The electronics of a walking trainer sit on the back of its lifting carriage and need a cover that also serves as the control panel. The carriage plate is 156 mm high, with M4 threads 253 mm either side of the middle and 50 mm above and below it. The board and its drive modules stand 26 mm off the plate, and the modules, 100 and 158 mm either side, need air. Cables leave downwards through a clamp 30 mm deep along the bottom edge. The panel holds a touch screen that needs a 136 × 86 mm opening and stands 4 mm proud, a 22 mm stop button, whose 40 mm head stands 28 mm proud, and a 19.2 × 12.9 mm rocker switch. As the lift moves, the middle passes a battery case 104 mm behind the plate, which reaches 131 mm out on the stop button's side and 191 mm on the switch's; keep a 25 mm finger gap. We build 100 a year. It is wiped, not hosed.

The battery case fixes the depth: 104 less the 25 mm gap and the 4 mm screen leaves 75 mm, and I use all of it. That gives the screen, the switches and their leads room above the board.

A box this plain folds from one 1.5 mm sheet of 5052, which bends without cracking and needs no tool of its own. It is 480 mm wide and as high as the plate. Side flanges of 22 mm carry the M4 screws, so the cover comes off from behind. The bottom flap stops 30 mm short to clear the cable clamp.

The screen sits in the middle, 25 mm above centre. The stop button and the switch are 210 mm out at opposite ends, so a hand reaching for one doesn't find the other. Out there the button's head also passes 59 mm beside the battery case; in front of it, only 1 mm would be left. Slots of 4 × 36 mm, seven to a row, lie in two rows on each side. Air enters by the lower row and leaves by the upper one, which lies over the modules. They are open to spray, which the wiping allows. The sheet is powder coated.

CAD program (CadQuery, mm):

```python
"""Control cover. The origin is the middle of the carriage plate's back face; y points up and z back, away from the plate."""

import cadquery as cq

CLEARANCE = {3: 3.4, 4: 4.5, 5: 5.5, 6: 6.6, 8: 9, 10: 11}  # ISO 273 medium
COVER_T, COVER_R = 1.5, 2  # folded sheet
CARRIAGE_H = 156
BOX_W, BOX_DEEP, BOX_FLANGE, BOX_SCREWS = 480, 75, 22, [(x, z) for x in (-253, 253) for z in (-50, 50)]
COMB_W = 15
SCREEN_CUT = (136, 86)
BUTTON_X = 210
ROCKER_CUT = (19.2, 12.9)
SCREEN_Z = 25  # above the battery case, even for the shortest patient


def panel(width, height, r):
    return cq.Sketch().rect(width, height).vertices().fillet(r)


t, r = COVER_T, COVER_R
outer = r + t  # outside radius of a bend
bend_z = BOX_DEEP - outer
flap = bend_z - 0.5

# Top, side walls and screw flanges
sides = (
    cq.Workplane("XZ")
    .moveTo(0, BOX_DEEP - t)
    .hLineTo(BOX_W / 2 - outer)
    .tangentArcPoint((r, -r))
    .vLineTo(outer)
    .tangentArcPoint((outer, -outer))
    .hLineTo(BOX_W / 2 + BOX_FLANGE)
    .vLine(t)
    .hLineTo(BOX_W / 2 + r)
    .tangentArcPoint((-r, r))
    .vLineTo(bend_z)
    .tangentArcPoint((-outer, outer))
    .hLineTo(0)
    .mirrorY()
    .extrude(CARRIAGE_H / 2 - r - 2 * t, both=True)
)

# Top with the upper flap and the shorter lower one
flaps = (
    cq.Workplane("YZ")
    .moveTo(CARRIAGE_H / 2, 0.5)
    .vLineTo(bend_z)
    .tangentArcPoint((-outer, outer))
    .hLineTo(outer - CARRIAGE_H / 2)
    .tangentArcPoint((-outer, -outer))
    .vLine(2 * COMB_W - flap)
    .hLine(t)
    .vLineTo(bend_z)
    .tangentArcPoint((r, r))
    .hLineTo(CARRIAGE_H / 2 - outer)
    .tangentArcPoint((r, -r))
    .vLineTo(0.5)
    .close()
    .extrude(BOX_W / 2 - r - 2 * t, both=True)
)

vents = [(side * (100 + 10 * k), y) for side in (-1, 1) for k in range(7) for y in (-40, 40)]
part = (
    sides.union(flaps)
    .faces(">Z")
    .workplane(origin=(0, 0, 0))
    .pushPoints([(0, SCREEN_Z)])
    .placeSketch(panel(SCREEN_CUT[0] + 1, SCREEN_CUT[1] + 1, 1))
    .cutBlind(-t)
    .pushPoints([(BUTTON_X, 0)])
    .hole(22.3, t)  # IEC 60947-5-1 panel hole
    .pushPoints([(-BUTTON_X, 0)])
    .rect(*ROCKER_CUT)
    .cutBlind(-t)
    .pushPoints(vents)
    .placeSketch(panel(4, 36, 1.5))
    .cutBlind(-t)
)

screws = cq.Workplane("XY").pushPoints(BOX_SCREWS).circle(CLEARANCE[4] / 2).extrude(t)

result = part.cut(screws)
```
